All cables enter a welding robot through the rear of its cast base. This part closes that opening and carries the connectors. Positions are (across from the middle, height above the floor) in mm.

- Opening: 172 wide, from 46 to 212 high. The flat face around it is 212 wide, from 22 to 236 high.
- Six M5 threads in the face: (±96, 36), (±96, 129), (±96, 222).
- Power connector at (0, 188): cut-out 112 × 35, four M4 screws at 130 × 32.
- Encoder connector at (41, 136): cut-out 65 × 35, four M4 screws at 83 × 32.
- Three M24 couplings at (−66, 65), (0, 65), (66, 65).
- Inside: a circuit board on four M3 posts at 62 × 28 about (−42, 122), and a battery on two M3 screws 66 apart about (42, 98).
- Plugs are pushed and pulled by hand; dust and spatter outside.
- 400 a year.

Everything here is a hole in a flat face, so the part is one laser-cut sheet with no bends. At 400 a year that needs no tool, and a changed connector costs only a new cutting file.

I choose mild steel 4 mm thick. The connector screws, board posts and battery screws then go straight into tapped holes: 4 mm holds more than five turns of M4 and eight of M3. None of these needs a loose nut behind the plate. It also stays stiff when a large plug is pulled.

The plate is 210 × 204 mm with 8 mm corners. It overlaps the opening by 19 mm at each side and stays inside the flat face. The six fixing holes are 5.5 mm, and the three coupling holes 24.5 mm for the M24 threads. Tumbling takes off the burrs. Powder coating protects the outside, with the working faces masked.

The model, in CadQuery:

```python
"""Connector plate, drawn lying flat with its outside up.

Seen from outside, x runs to the right from the middle and y is the height above the floor; the face on the base is z = 0.
"""

import cadquery as cq

CLEAR = {3: 3.4, 4: 4.5, 5: 5.5, 6: 6.6, 8: 9, 10: 11, 12: 13.5, 14: 15.5}
PLATE_SCREWS = [(y, z) for y in (-96, 96) for z in (36, 129, 222)]

PANEL_T = 4
PANEL = (-105, 105, 27, 231)
POWER_PORT, ENCODER_PORT = ((0, 188), (112, 35), (130, 32)), ((41, 136), (65, 35), (83, 32))
MULTIPOLE_SCREWS = [(y + a * across / 2, z + b * up / 2) for (y, z), _, (across, up) in (POWER_PORT, ENCODER_PORT) for a in (-1, 1) for b in (-1, 1)]
SOCKET_AT, SOCKET_D = [(-66, 65), (0, 65), (66, 65)], 24  # welding current, feeder control, gas
BOARD_AT = (-42, 122)
BOARD_HOLES = [(a * 31, b * 14) for a in (-1, 1) for b in (-1, 1)]
BOARD_POSTS = [(BOARD_AT[0] + u, BOARD_AT[1] + v) for u, v in BOARD_HOLES]
BATTERY_AT, BATTERY_PITCH = (42, 98), 66
BATTERY_SCREWS = [(BATTERY_AT[0] + a * BATTERY_PITCH / 2, BATTERY_AT[1]) for a in (-1, 1)]


def rounded_plate(centre, width, height, r):
    """A flat piece on z = 0 with rounded corners."""
    return cq.Workplane("XY").center(*centre).rect(width, height).extrude(PANEL_T).edges("|Z").fillet(r)


left, right, bottom, top = PANEL
piece = rounded_plate(((left + right) / 2, (bottom + top) / 2), right - left, top - bottom, 8)

for centre, (w, h), _ in (POWER_PORT, ENCODER_PORT):
    piece = piece.cut(rounded_plate(centre, w, h, 3))

result = (
    piece.faces(">Z").workplane(origin=(0, 0, 0))
    .pushPoints(PLATE_SCREWS).hole(CLEAR[5])
    .pushPoints(SOCKET_AT).hole(SOCKET_D + 0.5)
    .pushPoints(MULTIPOLE_SCREWS).hole(4)  # connector screws
    .pushPoints(BOARD_POSTS + BATTERY_SCREWS).hole(3)  # board posts and battery
)
```
